Design the ring that screws a waste cap onto a canister by hand, at up to 4 N m, while the ported core inside it stays still. Measured upward from the neck rim, the core has a 50.9 mm flange whose top is at 22.2 mm, a 48.6 mm waist up to 25.15 mm, then a bead that reaches 49.8 mm at 25.75 mm and ramps back to a 49 mm head. These heights are at first touch; the core's gasket lets it sink by up to 0.75 mm as the ring is tightened. The ring presses on the flange, turns freely on the waist and is kept on by the bead; the core enters from below. The neck has a B53 buttress thread, 54.0 mm outside, 47.5 mm root and 6.35 mm pitch, and the canister's shoulder lies 24 mm below the rim. Everything must fit a 90 mm circle. It meets solvent splashes at 5 to 40 °C, and 3,000 are made yearly.

HDPE bears the splashes, slides on the core and gives enough to snap over the bead. Injection moulding forms thread and grip together.

The 49.2 mm opening clears the waist by 0.6 mm and is 0.6 mm tighter than the bead. The shoulder is 2.8 mm thick, which fits the 2.95 mm waist. The foot ends 22 mm below the rim at first touch and up to 22.75 mm below it when tight, still 1.25 mm clear of the canister.

The thread, 54.5 mm over a 51.4 mm ridge, runs up to the shoulder, because a wider plain spindle end could not unscrew past the ridge.

A solid wall out to the 76 mm grip would be 10.75 mm thick and would sink. Two skirts of 2.3 to 2.7 mm, joined at the top, replace it. Six webs, up to 1.4 mm thick, help to carry torque between them and hold the piece while the spindle turns out. Eighteen ribs stand 1.5 mm proud for wet hands; the foot is widest at 79.5 mm. Six pairs of domed pins stand on top.

CAD program (build123d, mm):

```python
"""Collar; z = 0 is the underside of its foot, 22 mm below the neck rim at first touch, and +Z points up."""

from math import radians, tan
from build123d import *

B53_D = 54.5
COLLAR_H = 47
FOOT_D, FOOT_H, FOOT_RISE = 79.5, 5.5, 0.7
SKIRT_D, STEP_Z, STEP_RISE = 76, 29.2, 1.2
CROWN_D = 69.5
SKIRT_DRAFT, DRAFT, BORE_DRAFT = 2, 1, 0.6
EDGE_R, STEP_R, BLEND_R = 1.5, 1.2, 0.6
WALL, LEDGE_T, SHOULDER_T, LEAD_IN = 2.3, 1.8, 2.8, 0.6
OPENING_D = 49.2  # passes the core's head and snaps over its bead
THREAD_Z = 4  # on an inner skirt
WEB_COUNT, WEB_T = 6, 1.4  # tie the inner skirt to the outer
RIB_COUNT, RIB_CIRCLE, RIB_D, RIB_DOME, RIB_Z, RIB_TOP = 18, 75.6, 3.4, 1.6, 4.5, 25.5
PIN_PAIRS, PIN_SPREAD, PIN_CIRCLE = 6, 13.5, 61.5
PIN_D, PIN_H, PIN_DOME, PIN_BLEND = 3.6, 4.3, 1.6, 0.3
UP = (Align.CENTER, Align.CENTER, Align.MIN)


def lean(height, angle=DRAFT):
    return height * tan(radians(angle))


def corners(sketch, *points):
    return [sketch.vertices().sort_by_distance((*p, 0))[0] for p in points]


foot, skirt, crown, bore, opening = FOOT_D / 2, SKIRT_D / 2, CROWN_D / 2, B53_D / 2, OPENING_D / 2
ceiling, ledge = COLLAR_H - SHOULDER_T, STEP_Z - LEDGE_T
foot_edge = (foot - lean(FOOT_H), FOOT_H)
skirt_root = (skirt, FOOT_H + FOOT_RISE)
step_edge = (skirt - lean(STEP_Z - FOOT_H, SKIRT_DRAFT), STEP_Z)
step_root = (crown, STEP_Z + STEP_RISE)
top_edge = (crown - lean(COLLAR_H - STEP_Z), COLLAR_H)
chamber = (bore, ceiling)
roof = [(bore + WALL + lean(ceiling - THREAD_Z, BORE_DRAFT), ceiling), (top_edge[0] - WALL, ceiling)]
under_step = [(crown - WALL, ledge + STEP_RISE), (step_edge[0] - WALL, ledge)]
in_foot = [(skirt - WALL, FOOT_H - FOOT_RISE), (foot - WALL - lean(FOOT_H - WALL), FOOT_H - WALL)]
with BuildPart() as collar:
    with BuildSketch(Plane.XZ) as section:
        Polygon((foot, 0), foot_edge, skirt_root, step_edge, step_root, top_edge, (opening, COLLAR_H), (opening, ceiling),
                chamber, (bore, THREAD_Z), (bore + LEAD_IN, THREAD_Z - LEAD_IN), (bore + WALL, THREAD_Z - LEAD_IN),
                *roof, *under_step, *in_foot, (foot - WALL, 0), align=None)
        fillet(corners(section, top_edge, under_step[0]), EDGE_R)
        fillet(corners(section, step_edge), STEP_R)
        fillet(corners(section, foot_edge, skirt_root, step_root, chamber, *roof, under_step[1], *in_foot), BLEND_R)
    revolve(axis=Axis.Z)
    # Grip ribs: half-round, domed at the top, running into the foot
    with BuildPart(mode=Mode.PRIVATE) as rib:
        with Locations(Location((RIB_CIRCLE / 2, 0, RIB_Z), (0, -SKIRT_DRAFT, 0))):
            Cylinder(RIB_D / 2, RIB_TOP - RIB_Z, align=UP)
        fillet(rib.edges().filter_by(GeomType.CIRCLE).sort_by(Axis.Z)[-1], RIB_DOME)
    with PolarLocations(0, RIB_COUNT, 180 / RIB_COUNT):
        add(rib.part)
    # Pairs of domed pins on the shoulder
    with BuildPart(mode=Mode.PRIVATE) as pin:
        with BuildSketch(Plane.XZ) as section:
            root, tip = (PIN_D / 2, 0), (PIN_D / 2 - lean(PIN_H, SKIRT_DRAFT), PIN_H)
            Polygon((0, 0), root, tip, (0, PIN_H), align=None)
            fillet(corners(section, tip), PIN_DOME)
        revolve(axis=Axis.Z)
    for side in (-1, 1):
        with Locations((0, 0, COLLAR_H)), PolarLocations(PIN_CIRCLE / 2, PIN_PAIRS, side * PIN_SPREAD / 2):
            add(pin.part)
    feet = collar.edges().filter_by(GeomType.CIRCLE).filter_by_position(Axis.Z, COLLAR_H - 0.01, COLLAR_H + 0.01)
    fillet(feet.filter_by(lambda e: e.radius < PIN_D), PIN_BLEND)
    # Webs between the skirts
    with BuildSketch(Plane.XY.offset(ceiling)):
        with PolarLocations((bore + crown) / 2, WEB_COUNT):
            Rectangle(crown - bore - WALL, WEB_T)
    extrude(amount=STEP_Z - ceiling, taper=BORE_DRAFT)

result = collar.part
```
